The pump's impeller is made of 1 mm stainless sheet and needs a solid centre to fix it to the motor's shaft. Measure forward, toward the inlet, from the shaft's shoulder.

- Shaft: 13.98 mm seat from 0 to 13 mm, then an M10 thread with a 20 mm washer and a nut. They must clamp the hub against the shoulder.
- Key: 5 mm wide with round ends, from 1.5 to 11.5 mm, its top 9 mm from the axis.
- Impeller disc: 1 mm thick with a 23 mm bore, its rear face at 6.5 mm.
- Seal spring: 24 mm inside and 28 mm outside, pressing forward at 0 with 50 N.

The drive gives 3.8 Nm at 2,800 rpm. Water pressure pushes the impeller toward the inlet with about 450 N, over a circle of 41 mm. The hub runs in clean water up to 80 °C . We need 20,000 a year.

Torque, thrust and the seal's spring all meet in this piece, so it is solid 304, turned from bar. 304 also welds to the disc and resists the hot water.

The flange is 40 mm across, nearly the whole 41 mm circle on which the thrust acts. It takes that load in 6.5 mm of metal, where the thin disc would bend. The disc lies ahead of the flange and the thrust pushes it forward, so a laser weld round the flange's rim must hold the two together and keep water from getting between them. A second weld closes the disc's bore. The flange's rear face also seats the 28 mm spring.

A nose of 22.94 mm passes through the disc's bore and centres it; a 1 mm chamfer leads it in. The hub is 14 mm long against the shaft's 13 mm seat, so the washer presses on the hub before it can reach the shaft's step.

The keyway is broached right through, 5 mm wide and 2.3 mm deep. About 1.8 mm of the nose remains outside its corners. The key's force is 3.8 / 0.007 = 543 N. On its 5 mm straight length, about 2 mm high, that is 54 MPa.

The part in FreeCAD (millimetres):

```python
"""Hub. z = 0 is the nose's front face and z runs to the rear, so the shaft's shoulder is at z = 14.

IMPELLER_X and HUB_X are distances behind the pump's inlet face.
"""

import FreeCAD as App
import Part
from FreeCAD import Vector

IMPELLER_X = 63.5
IMPELLER_T = 1
HUB_X, HUB_L, HUB_D, HUB_NOSE, HUB_BORE = 57, 14, 40, 23, 14  # the flange is as wide as the eye and takes the disc's thrust
KEY_W = 5
KEY_HUB = 2.3


def turned(*corners):
    """A solid of revolution through corners (r, z)."""
    points = [Vector(r, 0, z) for r, z in corners]
    section = Part.Face(Part.makePolygon(points + points[:1]))
    return section.revolve(Vector(0, 0, 0), Vector(0, 0, 1), 360)


nose, seat = HUB_NOSE / 2 - 0.03, IMPELLER_X + IMPELLER_T - HUB_X
hub = turned((HUB_BORE / 2, 0), (nose - 1, 0), (nose, 1), (nose, seat), (HUB_D / 2, seat), (HUB_D / 2, HUB_L), (HUB_BORE / 2, HUB_L))
hub = hub.cut(Part.makeBox(HUB_BORE / 2 + KEY_HUB, KEY_W, HUB_L, Vector(0, -KEY_W / 2, 0)))

result = hub
Part.show(result)
```
